This shaft joins a robot's forearm to its elbow bearing, and carries the spring balancer outside it. Distances are from the forearm's middle plane outward.

- The forearm's steel hub ends at 103. It has a 50 bore, 29 deep, and an M36 x 2 thread behind it, 44 deep.
- A shaft seal of 85 bore runs from 111 to 123.
- A taper roller bearing, 70 bore and 26.25 wide, starts at 124; its locknut is M70 x 2, 12 high.
- A second seal, 60 bore, lies at 169 to 177.
- The balancer's bearing, 35 bore, sits from 274 to 302, with an M35 x 1.5 locknut, 8 high. The eye round it opens 62 wide on the inner side, and its cap closes at 313.

The balancer pulls across the shaft with up to 21.2 kN, and the joint must not work loose. Yearly need: 500.

Both bearings, their nuts and the second seal slide on from the outer end, so the diameters only fall on the way out: 85, 70, 60, 46 and 35 mm. The step from 46 to 35 mm stops the balancer's bearing.

The inner end has a 50 mm pilot, which centres the shaft, and an M36 thread, which draws the 85 mm shoulder against the hub. Two flats, 50 mm across, lie between the second seal and the balancer. They take a spanner for 1,500 N m, which clamps the joint with about 1,500 / (0.2 x 0.036) = 208 kN.

Outside the elbow bearing the highest bending is where 70 steps down to 60 mm, at 164. There 21.2 kN on a lever of 124 mm gives 2,630 N m, or 124 MPa. That calls for 42CrMo4, turned, hardened and tempered, with ground seats and seal tracks.

The model, in CadQuery:

```python
"""Left stub."""

import cadquery as cq

BALANCER_Z = -290
LEAD_IN = 1
PILOT_PLAY = 0.06
EAR_PAD = 170
FORE_HUB_Z = 103
ELBOW_BEARING = (70, 125, 26.25, 24, 21)
ROD_BEARING = (35, 72, 28)
ELBOW_SEAL = (85, 110, 12)
PIVOT_SEAL = (60, 80, 8)
ROD_NUT = (35, 52, 8, 1.5)
ELBOW_CUP_Z = 124
STUB_PILOT, STUB_PILOT_L, STUB_THREAD, STUB_THREAD_L = 50, 28, (36, 2), 41
STUB_FLATS_Z = (228, 254)
LEFT_STUB_FLATS = 50
PIN_D = 40
PIN_STANDOFF = 30
EYE_BEARING_Z = -16


def turned(*profile):
    """A solid of revolution about z through points (radius, z)."""
    return cq.Workplane("XZ").polyline(profile).close().revolve(360, (0, 0, 0), (0, 1, 0))


def stepped(start, *steps, edge=LEAD_IN):
    """The outline of a shaft from z = start through steps (diameter, end), with its outer corners chamfered."""
    points = []
    for k, (d, end) in enumerate(steps):
        before, after = steps[k - 1][0] if k else 0, steps[k + 1][0] if k + 1 < len(steps) else 0
        points += [(d / 2 - edge, start), (d / 2, start + edge)] if d - before > 2 * edge else [(d / 2, start)]
        points += [(d / 2, end - edge), (d / 2 - edge, end)] if d - after > 2 * edge else [(d / 2, end)]
        start = end
    return points


def shaft(start, *steps):
    return turned((0, start), *stepped(start, *steps), (0, steps[-1][1]))


STUB_START, STUB_NUT_END = FORE_HUB_Z - STUB_PILOT_L - STUB_THREAD_L, EAR_PAD - 6
PIN_COLLAR = PIN_STANDOFF + EYE_BEARING_Z
PIN_NUT_Z = PIN_COLLAR + ROD_BEARING[2]
PIN_END = PIN_NUT_Z + ROD_NUT[2] + 2
BALANCER_FACE = -BALANCER_Z - PIN_STANDOFF
LEFT_STUB_END = BALANCER_FACE + PIN_END


def stub(flats, *extension):
    """An elbow stub: thread and pilot for the forearm, seal tracks, bearing seat, locknut thread, and flats to tighten it to 1,500 N m."""
    pilot = FORE_HUB_Z - STUB_PILOT_L
    blank = shaft(STUB_START, (STUB_THREAD[0], pilot - 5), (STUB_THREAD[0] - 3, pilot), (STUB_PILOT - PILOT_PLAY / 2, FORE_HUB_Z),
                  (ELBOW_SEAL[0], ELBOW_CUP_Z), (ELBOW_BEARING[0], STUB_NUT_END), *extension)
    low, high = STUB_FLATS_Z
    sides = (
        cq.Workplane("XY", origin=(0, 0, low))
        .pushPoints([(0, -0.75 * flats), (0, 0.75 * flats)])
        .rect(2 * flats, flats / 2)
        .extrude(high - low)
    )
    return blank.cut(sides)


result = stub(LEFT_STUB_FLATS, (PIVOT_SEAL[0], BALANCER_FACE), (PIN_D + 6, BALANCER_FACE + PIN_COLLAR), (ROD_BEARING[0], LEFT_STUB_END))
```
